Engine vibration must not reach a servo through its mounting screws. A soft mount goes in each of its four lug holes. Measure from the hole's centre.
- Lug: 2.4 mm thick, hole 4.4 mm, open toward the lug's end through a 2.9 mm slot. The end is 2.6 mm away.
- Toward the case: the end wall is 4.4 mm away.
- To one side: a rib 4.42 mm away. To the other: a gusset 3.8 mm away, which slopes down to the lug 2.1 mm from the centre toward the case; a 0.8 mm fillet at its foot runs on to 1.75 mm. The sides swap from hole to hole.
- Inside: a metal sleeve 2.9 mm across, with a 4.8 mm flange, which stops the screw after 0.2 mm of squeeze.
- Load per hole at stall: 32 N sideways.
- Fuel, oil and damp; up to 40 °C.
- 400,000 a year, all alike.

A groove 2.4 mm high between two 1.1 mm flanges grips the lug and keeps rubber between it and both the screw head and the tray. The neck is 4.5 mm, 0.1 mm over the hole, so it sits without rattling. Its 3 mm hole lets it fold through the slot.

The flanges are 8.8 x 6.5 mm. That length just passes the rib. They are set 0.7 mm outward, away from the end wall, and their corners on the case side are rounded to 2.5 mm for the gusset. With 1.2 mm the upper flange's corner runs 0.5 mm into the gusset's foot and can't lie flat there; 2.5 mm just clears the foot, by 0.05 mm. The shape is the same on both sides of its middle, so one part fits all four holes.

Outside the sleeve's flange, each flange thins by 0.3 mm toward its ends.

Sideways, the sleeve presses on the neck with 32 N over 2.9 x 2.4 mm, which is 4.6 MPa. Rubber yields visibly at that, so stiffness at stall is to be tested. Nitrile resists fuel and oil. It is pressed in a two-part mould, round a pin.

The model, in build123d:

```python
"""Grommet."""

from build123d import *

LUG_THICK = 2.4
MOUNT_HOLE = 4.4
GROMMET_LENGTH, GROMMET_WIDTH, GROMMET_FLANGE, GROMMET_OFFSET, GROMMET_HOLE = 8.8, 6.5, 1.1, 0.7, 3
GROMMET_BOW, GROMMET_CORNERS = 0.3, (2.5, 0.55)  # the flanges thin toward their ends; the rounder corners pass the foot of the lug's gusset
GROMMET_HEIGHT, GROMMET_NECK = LUG_THICK + 2 * GROMMET_FLANGE, MOUNT_HOLE + 0.1  # moulded as high as it stands on its lug
EYELET_FLANGE = 4.8


def level(z):
    return Plane.XY.offset(z)


def discs(z, d, *places):
    """Circles of diameter d at height z."""
    with BuildSketch(level(z)) as plan:
        with Locations(*(places or [(0, 0)])):
            Circle(d / 2)
    return plan.sketch


end, flat = GROMMET_LENGTH / 2, EYELET_FLANGE / 2
with BuildPart() as grommet:
    with BuildSketch() as plan:
        with Locations((GROMMET_OFFSET, 0)):
            Rectangle(GROMMET_WIDTH, GROMMET_LENGTH)
        for side, radius in zip((0, -1), GROMMET_CORNERS):
            fillet(plan.vertices().group_by(Axis.X)[side], radius)
    extrude(amount=GROMMET_FLANGE)
    fillet(grommet.edges().group_by(Axis.Z)[0], 0.4)
    with BuildSketch(Plane.YZ):
        for side in (-1, 1):
            Polygon(*[(side * y, z) for y, z in ((flat, 0), (end, 0), (end, GROMMET_BOW))][::side], align=None)
    extrude(amount=GROMMET_WIDTH, both=True, mode=Mode.SUBTRACT)
    mirror(about=level(GROMMET_HEIGHT / 2))
    extrude(discs(GROMMET_FLANGE, GROMMET_NECK), LUG_THICK)
    extrude(discs(0, GROMMET_HOLE), GROMMET_HEIGHT, mode=Mode.SUBTRACT)

result = grommet.part
```
